- Bridge across a robot joint's motor housing, carrying rear rotor bearing, encoder board and drive board.
- Datum: housing's rear face, z = 0, z rearward.
- Housing: bore 50; on a 54 circle, M2 threads every 90° from 64°, and a 2 mm dowel at 41°.
- Bearing 27 x 4, z -5 to -1; its outer ring must slide. Spring behind it, 1.1 high, up to 74 N.
- Rotor at z -5.5. Encoder nut 22.4 across; its magnet, 29 across, starts at z 1.5.
- Encoder board: underside z 1, 45 across; M2 on a 38 circle at 15° and 100°; bare tracks between.
- Drive board: underside z 6.4; M2 on a 51 circle every 90° from 19°.
- Passing through: motor header 4.8 x 12.7 at radius 20.3, 225°; capacitor 6.3 across at radius 19, 355°; cover pillars from radius 25.4 every 90° from 0°, standing on the housing.

The bearing's place depends on the housing's bore, so pilot, seating face and bearing seat are turned in one chucking from 6061-T6. Posts and openings are then milled.

- The pilot is 49.995 across and 1.5 long.
- The bearing seat is 27.01, so the ring slides under its spring. A lip of 23.4 bore, 0.9 thick, backs the spring and clears the nut by 0.5. The sleeve round the bearing ends 0.8 from the rotor.
- The web is 2.5 thick and forms the encoder board's floor at z 1, which is also thread enough for its short M2 screws.
- Four posts, 5 across, lift the drive board to z 6.4.
- Notches start at radius 25.1, outside the pilot, so the cover's pillars reach the housing and the pilot stays whole.
- A window, a round hole and a curved slot pass the header, the capacitor and the encoder board's tracks.
- The 2.1 dowel hole allows one position only.

CAD program (FreeCAD, mm):

```python
"""Board seat."""

from math import cos, radians, sin
import FreeCAD as App
import Part
from FreeCAD import Vector

CLOSE_FIT = 0.005
SLIP = 0.01
EDGE = 0.3  # edge breaks and lead-ins
M2 = 2
M2_CLEAR = 2.2
M3 = 3
DOWEL_CLEAR = 2.1
OD = 70
RING_Z, RING_H = 10, 14.5
RIM_T = 2.5
HOUSING_H = 19.5
RIM_Z = RING_Z + RING_H
HOUSING_Z = RIM_Z + RIM_T
COVER_Z = HOUSING_Z + HOUSING_H
SCREW_ANGLES = [0, 90, 180, 270]
REAR_BEARING = (20, 27, 4)
REAR_BEARING_Z = 41.5
REAR_SEAT = REAR_BEARING[1] + SLIP
SPRING_H = 1.1
STATOR_D = 50
SEAT_PCD, SEAT_SCREW_ANGLES = 54, [a + 64 for a in SCREW_ANGLES]
TAP_DRILL = {M2: 1.6, M3: 2.5}
LEAD_ANGLE = 225
CORNER_R = 2
DOWEL_ANGLE = 41
NUT_Z = REAR_BEARING_Z + REAR_BEARING[2]
SEAT_D, SEAT_RIM_T, SEAT_FLOOR, SEAT_RECESS_D, PILOT_H = 58, 2, 1, 45.6, 1.5
SEAT_HUB_D, SEAT_HUB_H, SEAT_LIP_BORE = 30, 4.7, 23.4
POST_D, POST_PCD, POST_H, POST_ANGLES = 5, 51, 6.4, [a + 19 for a in SCREW_ANGLES]
POST_THREAD, POST_DRILL = 4.2, 5.2
LOBE_NOTCH_W, LOBE_NOTCH_X, HEADER_WINDOW = 11, 25.1, (6.4, 15)
KIDNEY_W, KIDNEY_R, KIDNEY_ARC, KIDNEY_ANGLE = 6.4, 19, 53, 57.5
BULK_ANGLE, BULK_R, BULK_ROOM = 355, 19, 7.4  # the drive board's 6.3 mm electrolytic hangs through the seat
ENCODER_PCD = 38
ENCODER_SCREW_ANGLES = [15, 100]
MOTOR_STRIP_R = 20.3

UP = Vector(0, 0, 1)


def polar(r, angle, z=0):
    return Vector(r * cos(radians(angle)), r * sin(radians(angle)), z)


def circle_of(d, angles, z=0):
    return [polar(d / 2, a, z) for a in angles]


def half_section(*corners):
    """The outline of a turned piece from (diameter, z) corners."""
    points = [Vector(d / 2, 0, z) for d, z in corners]
    return Part.Face(Part.makePolygon(points + points[:1]))


def rounded_window(length, width, r, angle):
    """A block with round corners, its middle at a radius and its length along that radius."""
    block = Part.makeBox(length, width, 2 * SEAT_RIM_T, Vector(-length / 2, -width / 2, -SEAT_RIM_T))
    upright = [e for e in block.Edges if e.BoundBox.ZLength > SEAT_RIM_T]
    block = block.makeFillet(CORNER_R, upright)
    place = App.Placement(polar(r, angle), App.Rotation(UP, angle))
    return block.transformed(place.toMatrix())


def notches(angles, start, width):
    """Notches with round corners that run outward from a radius."""
    return [rounded_window(OD / 4, width, start + OD / 8, a) for a in angles]


def arc_slot(r, width, arc, angle):
    z, half = -SEAT_RIM_T, width / 2
    a, b = angle - arc / 2, angle + arc / 2
    inner, outer = r - half, r + half
    edges = [
        Part.Arc(polar(outer, a, z), polar(outer, angle, z), polar(outer, b, z)).toShape(),
        Part.Arc(polar(outer, b, z), polar(r, b, z) + polar(half, b + 90), polar(inner, b, z)).toShape(),
        Part.Arc(polar(inner, b, z), polar(inner, angle, z), polar(inner, a, z)).toShape(),
        Part.Arc(polar(inner, a, z), polar(r, a, z) + polar(half, a - 90), polar(outer, a, z)).toShape(),
    ]
    return Part.Face(Part.Wire(edges)).extrude(Vector(0, 0, 2 * SEAT_RIM_T))


def header_window():
    return rounded_window(*HEADER_WINDOW, MOTOR_STRIP_R, LEAD_ANGLE)


def holes(d, depth, places):
    """Drillings that go down from these points."""
    return [Part.makeCylinder(d / 2, depth, p, Vector(0, 0, -1)) for p in places]


pilot, bearing, lip = STATOR_D - CLOSE_FIT, REAR_SEAT, NUT_Z + SPRING_H - COVER_Z
seat = half_section((bearing, EDGE - SEAT_HUB_H), (bearing + 2 * EDGE, -SEAT_HUB_H), (SEAT_HUB_D, -SEAT_HUB_H), (SEAT_HUB_D, -PILOT_H),
                    (pilot - 2 * EDGE, -PILOT_H), (pilot, EDGE - PILOT_H), (pilot, 0), (SEAT_D, 0), (SEAT_D, SEAT_RIM_T),
                    (SEAT_RECESS_D, SEAT_RIM_T), (SEAT_RECESS_D, SEAT_FLOOR), (SEAT_LIP_BORE, SEAT_FLOOR), (SEAT_LIP_BORE, lip), (bearing, lip))
seat = seat.revolve(Vector(0, 0, 0), UP, 360)
posts = [Part.makeCylinder(POST_D / 2, POST_H - SEAT_RIM_T, p) for p in circle_of(POST_PCD, POST_ANGLES, SEAT_RIM_T)]
seat = seat.multiFuse(posts).removeSplitter()

# Room for the cover's lobes, the motor's terminals, and the encoder board's tracks
rooms = notches(SCREW_ANGLES, LOBE_NOTCH_X, LOBE_NOTCH_W)
rooms += [header_window(), arc_slot(KIDNEY_R, KIDNEY_W, KIDNEY_ARC, KIDNEY_ANGLE)]
rooms += holes(BULK_ROOM, POST_H + SEAT_HUB_H, [polar(BULK_R, BULK_ANGLE, POST_H)])
rooms += holes(M2_CLEAR, SEAT_RIM_T, circle_of(SEAT_PCD, SEAT_SCREW_ANGLES, SEAT_RIM_T))
rooms += holes(DOWEL_CLEAR, SEAT_RIM_T, [polar(SEAT_PCD / 2, DOWEL_ANGLE, SEAT_RIM_T)])
rooms += holes(M2, SEAT_FLOOR + PILOT_H, circle_of(ENCODER_PCD, ENCODER_SCREW_ANGLES, SEAT_FLOOR))
rooms += holes(M2, POST_THREAD, circle_of(POST_PCD, POST_ANGLES, POST_H))
rooms += holes(TAP_DRILL[M2], POST_DRILL, circle_of(POST_PCD, POST_ANGLES, POST_H))
for room in rooms:
    seat = seat.cut(room)

result = seat.removeSplitter()
Part.show(result)
```
